This part joins a servo motor to its machine and carries the shaft's front bearing; 1,500 are needed a year. Measured rearward from the mounting face, it meets a machine bore for a 114.3 h7 pilot 3.2 high and four M12 screws on a 200 circle at 45 degrees to the level line, a 40 x 58 x 8 shaft seal at 4.5, a 40 x 80 x 18 bearing at 18 with a 40 x 1.75 shaft circlip turning against its front, and at 20 a housing with a 152 recess 9 deep and four M8 threads at radius 92, at 30, 120, 210 and 300 degrees seen from behind. A keeper behind the bearing, at 36, is pulled forward by two M6 screws at radius 46 on the level centre line, and two 2.5 rivets, 43 apart in holes 6 deep, enter the top rim at 10, centred 2 to the right of the axis seen from behind. The bearing brings 1,730 N radially and 650 N axially, coolant splashes the front, and the machine leaves 200 square.

Pilot, seal and bearing belong in one piece, so the shaft's radial load reaches the machine without crossing a joint. A356 is gravity die cast, then turned and drilled; 1,500 a year pays for a plain die.

The plate is 180 square and 17 thick, 20 at the housing's land. A recess 6.5 deep leaves a web of 7.5 between the front and rear pockets, stiffened by three ribs in front and six behind. The bearing hub has a 7.5 wall, and the load presses on its seat with only 1,730 / (80 x 17.8) = 1.2 MPa. The seat is 17.8 deep, so the bearing stands out by 0.2 and the keeper clamps it.

A spigot of 151.96, 8 long, centres the housing and carries an O-ring groove. The M8 counterbores are 12 deep, so the heads stay below the mounting face. The M6 heads have machined seats in the recess, where sealing washers can lie.

The model, in FreeCAD:

```python
"""Front flange."""

import FreeCAD as App
import Part
from FreeCAD import Vector
from math import cos, hypot, radians, sin, sqrt, tan

FRAME, CROSS, BARREL_D = 180, 108, 176
CROSS_EDGE_R, CROSS_ROOT_R = 2, 5
HOUSING_AT = 20
DRAFT, CORE_DRAFT, STOCK = 1, 3, 1.5  # die draft outside and in pockets, machining stock
LEAD_IN, CAST_FILLET = 0.5, 1.5
SLIP = 0.04
TIE_R = 92
TIE_ANGLE = 30
TIE_SEAT_D = 17
CLEARANCE = {3: 3.4, 4: 4.5, 5: 5.5, 6: 6.6, 8: 9}
SPIGOT_D, SPIGOT_PLAY, SPIGOT_L, SPIGOT_BORE = 152, SLIP, 8, 138  # this spigot and that of the rear bearing's bracket, at the housing's far end, set the shaft square to the mounting face
RING_GROOVE_W = 3.15
RING_GROOVE_DEPTH = 2
RING_GROOVE_FROM = 2
RING_GROOVE_D = SPIGOT_D - 2 * RING_GROOVE_DEPTH
FLANGE_T, FLANGE_CORNER_R = 17, 30
PILOT_D, PILOT_H = 114.3, 3.2
MOUNT_CIRCLE, MOUNT_HOLE = 200, 13.5
RECESS_D, RECESS_FLOOR, BOSS_D, RIB_T = 106, 6.5, 63, 3
TIE_SEAT_AT = 12
SEAL_D, SEAL_W, SEAL_AT = 58, 8, 4.5
FLANGE_NECK_D, FLANGE_RELIEF_D, FLANGE_RELIEF_AT = 44, 70, 15
FLANGE_WEB_AT, FLANGE_HUB_D, FLANGE_LUG_D, WEB_RIB_T = 14, 95, 14, 5
KEEPER_SCREW_R, KEEPER_SPOT_D, KEEPER_SEAT_AT = 46, 11, 8.5
KEEPER_NIP = 0.2  # the bearing stands out of the hub by this, so that the keeper clamps it
FRONT_BEARING, FRONT_BEARING_AT = (40, 80, 18, 53), 18  # 6208
KEEPER_AT = FRONT_BEARING_AT + FRONT_BEARING[2]
HUB_END = KEEPER_AT - KEEPER_NIP
TAG_AT = 10
TAG_SIDE = 2
TAG_RIVET_SPAN = 43
TAG_RIVET_D = 2.5
TAG_HOLE_L = 6

ORIGIN, X_AXIS, Z_AXIS = Vector(0, 0, 0), Vector(1, 0, 0), Vector(0, 0, 1)


def polar(radius, angle):
    return radius * cos(radians(angle)), radius * sin(radians(angle))


def lean(height, angle=CORE_DRAFT):
    return height * tan(radians(angle))


def ring_of(radius, count, start):
    return [polar(radius, start + k * 360 / count) for k in range(count)]


def line(start, end):
    return Part.LineSegment(start, end).toShape()


def arc(start, middle, end):
    return Part.Arc(start, middle, end).toShape()


def rounding(before, corner, after):
    """Start, middle and end of the arc that rounds a corner (x, y, radius)."""
    p = Vector(*corner[:2])
    a, b = (Vector(*before[:2]) - p).normalize(), (Vector(*after[:2]) - p).normalize()
    half, radius = a.getAngle(b) / 2, corner[2]
    return p + a * (radius / tan(half)), p + (a + b).normalize() * (radius / sin(half) - radius), p + b * (radius / tan(half))


def outline(corners):
    """A wire in XY through corners (x, y) or, rounded, (x, y, radius)."""
    runs = [rounding(corners[k - 1], c, corners[(k + 1) % len(corners)]) if len(c) > 2 else (Vector(*c),) for k, c in enumerate(corners)]
    edges = []
    for run, following in zip(runs, runs[1:] + runs[:1]):
        if len(run) > 1:
            edges.append(arc(*run))
        if (run[-1] - following[0]).Length > 1e-6:
            edges.append(line(run[-1], following[0]))
    return Part.Wire(edges)


def turned(corners):
    """The solid of revolution about Z whose half section has corners (r, z) or (r, z, radius)."""
    section = outline(corners).rotated(ORIGIN, X_AXIS, 90)
    return Part.Face(section).revolve(ORIGIN, Z_AXIS, 360)


def rounded_square(side, radius):
    return outline([(x * side / 2, y * side / 2, radius) for x, y in ((-1, -1), (1, -1), (1, 1), (-1, 1))])


def drafted(base, end, z, height):
    """A solid with straight flanks from the base at z to the end profile."""
    return Part.makeLoft([base.translated(Vector(0, 0, z)), end.translated(Vector(0, 0, z + height))], True, True)


def ribs(radius, count, start, length, width, z, height):
    """Drafted ribs around Z; length and width are those at z."""
    narrowing = 2 * lean(abs(height))
    (low, l1, w1), (high, l2, w2) = sorted([(z, length, width), (z + height, length - narrowing, width - narrowing)])
    # the wedge tapers along Y, which is then turned to Z
    rib = Part.makeWedge(-l1 / 2, low, -w1 / 2, -w2 / 2, -l2 / 2, l1 / 2, high, w1 / 2, w2 / 2, l2 / 2)
    rib = rib.rotated(ORIGIN, X_AXIS, 90).translated(Vector(radius, 0, 0))
    return [rib.rotated(ORIGIN, Z_AXIS, start + k * 360 / count) for k in range(count)]


def cast_on(part, features, root_r=0):
    """The part with features added, and the inside corners where they meet it filleted, with the part's own sharp corner at root_r."""
    joined = part.fuse(features).removeSplitter()
    old = [edge for edge in part.Edges if not edge.Degenerated and not all(abs(hypot(v.X, v.Y) - root_r) < 1e-4 for v in edge.Vertexes)]
    old = Part.makeCompound(old + [edge for feature in features for edge in feature.Edges])
    corners = []
    for edge in joined.Edges:
        if edge.Degenerated:
            continue
        middle = Part.Vertex(edge.valueAt((edge.FirstParameter + edge.LastParameter) / 2))
        if middle.distToShape(old)[0] > 1e-4:
            corners.append(edge)
    return joined.makeFillet(CAST_FILLET, corners)


TIES = ring_of(TIE_R, 4, TIE_ANGLE)
MOUNTS = ring_of(MOUNT_CIRCLE / 2, 4, 45)
KEEPER_SCREWS = ring_of(KEEPER_SCREW_R, 2, 0)
TAG_RIVETS = [TAG_RIVET_SPAN / 2, -TAG_RIVET_SPAN / 2]
TAG_CENTRE = Vector(TAG_SIDE, FRAME / 2 - lean(FLANGE_T - TAG_AT, DRAFT), TAG_AT)
TAG_NORMAL = Vector(0, cos(radians(DRAFT)), -sin(radians(DRAFT)))


def frame_outline(inset=0):
    """The frame's outline in XY, moved inwards by inset."""
    edge_r, root_r, barrel_r = CROSS_EDGE_R - inset, CROSS_ROOT_R + inset, BARREL_D / 2 - inset
    corner = Vector(FRAME / 2 - CROSS_EDGE_R, CROSS / 2 - CROSS_EDGE_R, 0)
    root_y = CROSS / 2 + CROSS_ROOT_R
    root = Vector(sqrt((BARREL_D / 2 + CROSS_ROOT_R) ** 2 - root_y ** 2), root_y, 0)
    inwards = (root * -1).normalize()

    tip = corner + Vector(edge_r, 0, 0)
    corner_middle = corner + Vector(*polar(edge_r, 45))
    corner_end = corner + Vector(0, edge_r, 0)
    root_start = root + Vector(0, -root_r, 0)
    root_middle = root + (inwards + Vector(0, -1, 0)).normalize() * root_r
    root_end = root + inwards * root_r

    def across(p):
        return Vector(p.y, p.x, 0)

    quarter = [
        line(Vector(tip.x, -tip.y, 0), tip),
        arc(tip, corner_middle, corner_end),
        line(corner_end, root_start),
        arc(root_start, root_middle, root_end),
        arc(root_end, Vector(*polar(barrel_r, 45)), across(root_end)),
        arc(across(root_end), across(root_middle), across(root_start)),
        line(across(root_start), across(corner_end)),
        arc(across(corner_end), across(corner_middle), across(tip)),
    ]
    return Part.Wire([edge.rotated(ORIGIN, Z_AXIS, 90 * k) for k in range(4) for edge in quarter])


def spigot_contour(root, way):
    """A spigot that enters the housing, from its tip to its root; way is the direction in which it points."""
    r, tip = (SPIGOT_D - SPIGOT_PLAY) / 2, root + way * SPIGOT_L
    return [(r - LEAD_IN, tip), (r, tip - way * LEAD_IN), (r, root)]


def ring_groove(root, way):
    """The O-ring's groove in such a spigot, from its lower z to its higher."""
    return sorted((root + way * RING_GROOVE_FROM, root + way * (RING_GROOVE_FROM + RING_GROOVE_W)))


def ring_groove_section(root, way):
    low, high = ring_groove(root, way)
    return [(RING_GROOVE_D / 2, low), (SPIGOT_D / 2, low), (SPIGOT_D / 2, high), (RING_GROOVE_D / 2, high)]


FLANGE_PILOT = [(PILOT_D / 2 - LEAD_IN, -PILOT_H), (PILOT_D / 2, LEAD_IN - PILOT_H), (PILOT_D / 2, 0)]
FLANGE_SEAL_BORE = [(SEAL_D / 2 + LEAD_IN, 0), (SEAL_D / 2, LEAD_IN), (SEAL_D / 2, SEAL_AT + SEAL_W), (FLANGE_NECK_D / 2, SEAL_AT + SEAL_W)]
FLANGE_BEARING_BORE = [(FRONT_BEARING[1] / 2 + LEAD_IN, HUB_END), (FRONT_BEARING[1] / 2, HUB_END - LEAD_IN), (FRONT_BEARING[1] / 2, FRONT_BEARING_AT),
                       (FLANGE_RELIEF_D / 2, FRONT_BEARING_AT), (FLANGE_RELIEF_D / 2, FLANGE_RELIEF_AT), (FLANGE_NECK_D / 2, FLANGE_RELIEF_AT), (FLANGE_NECK_D / 2, SEAL_AT + SEAL_W)]


def flange_casting():
    """The flange as it leaves the die, with stock on the faces that are turned."""
    nose, hub_end, spigot_end = -PILOT_H - STOCK, HUB_END + STOCK, HOUSING_AT + SPIGOT_L + STOCK
    seal, neck, seat = SEAL_D / 2 - STOCK, FLANGE_NECK_D / 2 - STOCK, FRONT_BEARING[1] / 2 - STOCK
    seal_floor, seat_floor = SEAL_AT + SEAL_W - STOCK, FRONT_BEARING_AT + STOCK
    inset = lean(FLANGE_T + STOCK, DRAFT)
    plate = drafted(rounded_square(FRAME, FLANGE_CORNER_R), rounded_square(FRAME - 2 * inset, FLANGE_CORNER_R - inset), FLANGE_T, -FLANGE_T - STOCK)
    frame_h = HOUSING_AT + STOCK - FLANGE_T
    frame = drafted(frame_outline(), frame_outline(lean(frame_h, DRAFT)), FLANGE_T, frame_h)
    casting = plate.fuse(frame).removeSplitter()
    casting = casting.cut(Part.makeCylinder(SPIGOT_D / 2, 4 * KEEPER_AT, Vector(0, 0, -2 * KEEPER_AT)))
    # the recess's outer root is left sharp here and filleted together with the ribs that run into it
    recess_root = RECESS_D / 2 - lean(RECESS_FLOOR + PILOT_H, 2)
    core = turned([
        (seal, 0), (BOSS_D / 2, 0), (BOSS_D / 2 + lean(RECESS_FLOOR), RECESS_FLOOR, 2),
        (recess_root, RECESS_FLOOR), (RECESS_D / 2 + lean(STOCK, 2), nose),
        (PILOT_D / 2 + STOCK, nose), (PILOT_D / 2 + STOCK + lean(PILOT_H), -STOCK, 1.5),
        (SPIGOT_D / 2 + 6, -STOCK), (SPIGOT_D / 2 + 6, HOUSING_AT + STOCK), (SPIGOT_D / 2 + STOCK + lean(SPIGOT_L), HOUSING_AT + STOCK, 2),
        (SPIGOT_D / 2 + STOCK, spigot_end), (SPIGOT_BORE / 2, spigot_end), (SPIGOT_BORE / 2 - lean(spigot_end - FLANGE_WEB_AT), FLANGE_WEB_AT, 3),
        (FLANGE_HUB_D / 2 + lean(hub_end - FLANGE_WEB_AT), FLANGE_WEB_AT, 3), (FLANGE_HUB_D / 2, hub_end),
        (seat, hub_end), (seat - lean(FRONT_BEARING[2]), seat_floor, 2), (FLANGE_RELIEF_D / 2 - STOCK, seat_floor), (FLANGE_RELIEF_D / 2 - 2 * STOCK, FLANGE_RELIEF_AT + STOCK, 1),
        (neck, FLANGE_RELIEF_AT + STOCK), (neck - lean(FLANGE_RELIEF_AT + STOCK - seal_floor), seal_floor), (seal - lean(seal_floor), seal_floor, 2)])
    # three ribs in the front recess
    core = cast_on(core, ribs((BOSS_D + RECESS_D) / 4 + 0.5, 3, 90, (RECESS_D - BOSS_D) / 2 + 4, RIB_T + 2 * lean(RECESS_FLOOR + 1),
                              RECESS_FLOOR + 1, -RECESS_FLOOR - 1), recess_root)
    # lugs for the keeper's screws and six ribs behind the web
    lug = Part.makeCone(FLANGE_LUG_D / 2 + lean(hub_end - FLANGE_WEB_AT), FLANGE_LUG_D / 2, hub_end - FLANGE_WEB_AT + 1,
                        Vector(-KEEPER_SCREW_R, 0, FLANGE_WEB_AT - 1))
    core = cast_on(core, [lug, lug.rotated(ORIGIN, Z_AXIS, 180)])
    core = cast_on(core, ribs((FLANGE_HUB_D + SPIGOT_BORE) / 4, 6, 30, (SPIGOT_BORE - FLANGE_HUB_D) / 2 + 6, WEB_RIB_T + 1,
                              FLANGE_WEB_AT - 1, HOUSING_AT + 4 - FLANGE_WEB_AT))
    return casting.fuse(core).removeSplitter()


def drill(diameter, x, y, start, end):
    return Part.makeCylinder(diameter / 2, end - start, Vector(x, y, start))


clear, spigot_end = FRAME, HOUSING_AT + SPIGOT_L
flange = flange_casting()
# mounting face and pilot
flange = flange.cut(turned([(BOSS_D / 2, -PILOT_H), *FLANGE_PILOT, (clear, 0), (clear, -10), (BOSS_D / 2, -10)]))
rim = [e for e in flange.Edges if abs(e.CenterOfMass.z) < 1e-4 and hypot(e.CenterOfMass.x, e.CenterOfMass.y) > 80]
flange = flange.makeChamfer(LEAD_IN, rim)
# seal bore, bearing seat, hub face, spigot and the land for the housing
flange = flange.cut(turned([(0, 0), *FLANGE_SEAL_BORE[:-1], *FLANGE_BEARING_BORE[::-1], (SPIGOT_BORE / 2 - 8, HUB_END), (SPIGOT_BORE / 2 - 8, spigot_end),
                            *spigot_contour(HOUSING_AT, 1), (clear, HOUSING_AT), (clear, KEEPER_AT + 5), (0, KEEPER_AT + 5)]))
flange = flange.cut(turned(ring_groove_section(HOUSING_AT, 1)))
holes = [drill(MOUNT_HOLE, x, y, -10, KEEPER_AT + 5) for x, y in MOUNTS]
for x, y in TIES:
    holes.append(drill(CLEARANCE[8], x, y, -5, KEEPER_AT + 5))
    holes.append(drill(TIE_SEAT_D, x, y, -10, TIE_SEAT_AT))
for x, y in KEEPER_SCREWS:
    holes.append(drill(CLEARANCE[6], x, y, -5, KEEPER_AT + 5))
    holes.append(drill(KEEPER_SPOT_D, x, y, -10, KEEPER_SEAT_AT))
for x in TAG_RIVETS:
    holes.append(Part.makeCylinder(TAG_RIVET_D / 2, TAG_HOLE_L + 1, TAG_CENTRE + Vector(x, 0, 0) + TAG_NORMAL, TAG_NORMAL * -1))
flange = flange.cut(holes).removeSplitter()

result = flange
Part.show(result)
```
